Holds a stern thruster's motor and guides water past its propeller, inside a split plastic hull. Two a drone, 6,000 a year; always in salt water.

Datum: motor's seat on the thruster axis; z aft, y inboard, mm.

- Motor: flange Ø27, chamfered 1 mm at the seat, M2 threads at x ±10.5. Rotor Ø26.4 from z 6. Leads leave forward at y 8.5, ending in a moulded-on plug, 10.8 x 12.4 x 11.3, which must pass.
- Propeller: Ø57, blade tips z 17 to 25; hub Ø30.6 from z 11.5.
- Hull sleeve, split on the plane x 0: bore Ø63.6 from z -18 to 40.
- Hollow webs on both sides (±y): 6 high inside, z 4 to 31.
- Hull's neck ahead: bore Ø31, ends at z -20; the leads run in it.
- Screw posts: 2.9 mm screws at y 41.6, z 12 and 26, driven along x; tops 1.2 below the axis.
- Loads: 16 N thrust either way, 0.18 N m.

Thrust and torque must reach the hull without moving the bore, since the propeller runs close to it. PP-GF30 is stiff enough and takes up almost no water, so it keeps its size.

It is moulded along its axis. The bore is tightest at z 6 and opens 0.55° each way, which leaves about 0.9 mm round the blades. The ring's wall is about 2 mm.

Three struts, 14 mm deep and 2.6 mm thick, which draft thins to 2.1 mm at their front, carry the motor's cup. Peak torque puts 0.18 / 0.015 / 3 = 4 N on each, or under 5 MPa over 14 mm. R1 fillets ease their roots. The cup runs forward as a tube, 4.5 mm into the hull's neck, and hides the leads. Its floor has a 12.4 x 15.5 mm opening for the plug.

Keys on both sides sit in the webs and stop it turning. A 2.4 mm ear reaches inboard to the posts, with screw slots open at its ends, so they need no side cores.

The part in build123d (millimetres):

```python
"""Duct liner. Its y points inboard."""

import math
from build123d import *

WALL = 2
AXIS_X = 58.5  # stern thrusters
SLEEVE_FRONT = -129
SLEEVE_BEAD = -186
NECK_END = -127
WEB_FRONT = -149
WEB_HALF = 5
LID_FLANGE = 4.5
STERN_SEAT = -147
TUNNEL_SEAT = 23.5
BASE_D = 27
MOTOR_SCREW_R = 10.5
PLUG_WAY = (12.4, 15.5, 2.5)
CUP_FLOOR, CUP_END, STRUT_Z, LUG_Z = 2.5, 10.5, 6, TUNNEL_SEAT - LID_FLANGE
ROOT_R = 1
LINER_BORE = 29.3
LINER_R = 31.65
HUB_R = 15.1
KEY_OUT, KEY_W = LINER_R + 1.9, 2 * (WEB_HALF - WALL)
DUCT_SCREW_X, DUCT_SCREW_PITCH, DUCT_EAR_T, DUCT_EAR_END = 16.9, 14, 2.4, 12.9  # an ear of each stern duct is screwed down in the tail beam
BASE = (Align.CENTER, Align.CENTER, Align.MIN)
SIDES = (-1, 1)
CUT, KEEP = Mode.SUBTRACT, Mode.INTERSECT


def tan(degrees):
    return math.tan(math.radians(degrees))


def ring_of(radius, angles):
    return [(radius * math.cos(math.radians(a)), radius * math.sin(math.radians(a))) for a in angles]


def rounds(spots, z0, z1, d0, d1=None, plane=Plane.XY, mode=Mode.ADD):
    """Round posts or holes in the piece being built: d0 across at level z0, d1 at z1."""
    (low, d_low), (high, d_high) = sorted(((z0, d0), (z1, d0 if d1 is None else d1)))
    with Locations(*[plane.location * Pos(u, v, low) for u, v in spots]):
        if d_low == d_high:
            Cylinder(d_low / 2, high - low, align=BASE, mode=mode)
        else:
            Cone(d_low / 2, d_high / 2, high - low, align=BASE, mode=mode)


def oblong(width, height, radius, at=(0, 0), turn=0):
    with BuildSketch() as sketch:
        with Locations(at):
            RectangleRounded(width, height, radius, rotation=turn)
    return sketch.sketch


def outline(points, radius=0):
    with BuildSketch() as sketch:
        area = sum(a[0] * b[1] - b[0] * a[1] for a, b in zip(points, [*points[1:], points[0]]))
        Polygon(*(points if area > 0 else points[::-1]), align=None)
        if radius:
            fillet(sketch.vertices(), radius)
    return sketch.sketch


def drafted(sketch, z0, z1, angle=0, plane=Plane.XY):
    """A sketch drawn from level z0 to z1, narrowing by the draft angle."""
    with BuildPart() as prism:
        extrude(sketch, abs(z1 - z0), dir=(0, 0, 1))
        if angle:
            draft(prism.faces().sort_by(Axis.Z)[1:-1], Plane.XY, angle)
        if z1 < z0:
            mirror(about=Plane.XY, mode=Mode.REPLACE)
    return plane.location * Pos(0, 0, z0) * prism.part


def turned(points, angle=360):
    """A profile of (radius, z) revolved about z."""
    with BuildPart() as body:
        revolve(Plane.XZ * outline(points), Axis.Z, angle)
    return body.part


def rims_at(part, *levels):
    """The circular edges about z at these levels."""
    return [e for e in part.edges().filter_by(GeomType.CIRCLE) if any((e.arc_center - Vector(0, 0, z)).length < 0.01 for z in levels)]


def countersink(spots, top, screw, deep, way=-1, plane=Plane.XY):
    """Seats and clearance holes of ISO 10642 screws whose heads lie at level top."""
    head, hole = 2.24 * screw, screw + 0.4
    rounds(spots, top, top - way * 0.6, head, plane=plane, mode=CUT)
    rounds(spots, top, top + way * (head - hole) / 2, head, hole, plane, CUT)
    rounds(spots, top, top + way * deep, hole, plane=plane, mode=CUT)


def liner_ring(start, end):
    slope = tan(0.55)
    inside = [(LINER_BORE + abs(z - STRUT_Z) * slope, z) for z in (end, STRUT_Z, start)]
    outside = [(LINER_R - abs(z - LUG_Z) * slope, z) for z in (start, LUG_Z, end)]
    with BuildPart() as ring:
        add(turned(outside + inside))
        fillet([e for e in ring.edges().filter_by(GeomType.CIRCLE) if e.radius < LINER_BORE + 1 and abs(e.center().Z - STRUT_Z) > 1], 0.9)
    return ring.part


def motor_cup(start):
    """The cup that the motor stands in; it runs forward as a tube if it starts before its floor."""
    seat, slope = BASE_D / 2 + 0.1, tan(0.6)
    skin = lambda z: (HUB_R + 0.15 - abs(z - STRUT_Z) * slope, z)
    hollow = [(13.15, -CUP_FLOOR), (13.15 - (start + CUP_FLOOR) * slope, start)] if start < -CUP_FLOOR else []
    with BuildPart() as cup:
        add(turned([(3.8, 0), (3.8, -CUP_FLOOR), *hollow, skin(start), skin(STRUT_Z), skin(CUP_END), (seat + CUP_END * slope, CUP_END), (seat, 0)]))
        fillet([e for e in rims_at(cup, 0, -CUP_FLOOR) if MOTOR_SCREW_R < e.radius < seat + 0.1], ROOT_R)
        if not hollow:
            fillet(cup.edges().group_by(Axis.Z)[0].sort_by(SortBy.RADIUS)[-1], 1.4)
        countersink(ring_of(MOTOR_SCREW_R, (0, 180)), -CUP_FLOOR, 2, CUP_FLOOR, 1)
    return cup.part


def strut(angle, start, width):
    """Its flanks run into the cup and the ring with fillets, which end just inside their walls."""
    cup, ring = HUB_R + 0.1, LINER_BORE + 0.05
    with BuildSketch() as plan:
        Circle(ring + 1)
        Circle(ring, mode=CUT)
        Circle(cup)
        Rectangle(ring + 0.5, width, align=(Align.MIN, Align.CENTER))
        fillet([v for v in plan.vertices() if abs(abs(v.Y) - width / 2) < 0.01], ROOT_R)
        Rectangle(ring + 2, width + 4 * ROOT_R, align=(Align.MIN, Align.CENTER), mode=KEEP)
        Circle(cup - 1, mode=CUT)
    return Rot(0, 0, angle) * drafted(plan.sketch, STRUT_Z, start, 1)


def duct_ear():
    """Reaches through the hollow web into the tail beam; its screws lie in slots that open fore and aft."""
    half, reach, screws = DUCT_SCREW_PITCH / 2 + 3.5, AXIS_X - DUCT_EAR_END, AXIS_X - DUCT_SCREW_X
    root = LINER_R - 0.8
    plan = oblong(DUCT_EAR_T + DUCT_SCREW_PITCH * tan(0.55), reach - root, 0.5, (0, (reach + root) / 2))
    with BuildPart() as ear:
        add([drafted(plan, LUG_Z, LUG_Z + way * half, 0.55) for way in SIDES])
        with BuildSketch(Plane.YZ):
            with Locations(*[(screws, LUG_Z + way * (DUCT_SCREW_PITCH / 2 + 3)) for way in SIDES]):
                SlotCenterToCenter(6, 3.1, rotation=90)
        extrude(amount=DUCT_EAR_T, both=True, mode=CUT)
    return ear.part


with BuildPart() as liner:
    add(liner_ring(STERN_SEAT - SLEEVE_FRONT + 0.5, STERN_SEAT - SLEEVE_BEAD + 1))
    add(motor_cup(STERN_SEAT - NECK_END - 4.5))
    add([strut(angle, -8, 2.6) for angle in (90, 210, 330)])
    add(drafted(oblong(*PLUG_WAY, (0, PLUG_WAY[1] / 2 - 4)), -CUP_FLOOR, 0), mode=CUT)
    for side in SIDES:  # keys that the shells pinch in their hollow webs
        add(drafted(oblong(KEY_W, 3, 0.6, (0, side * (KEY_OUT - 1.5))), LUG_Z, STERN_SEAT - WEB_FRONT + WALL + 0.5, 0.6))
    add(duct_ear())

result = liner.part
```
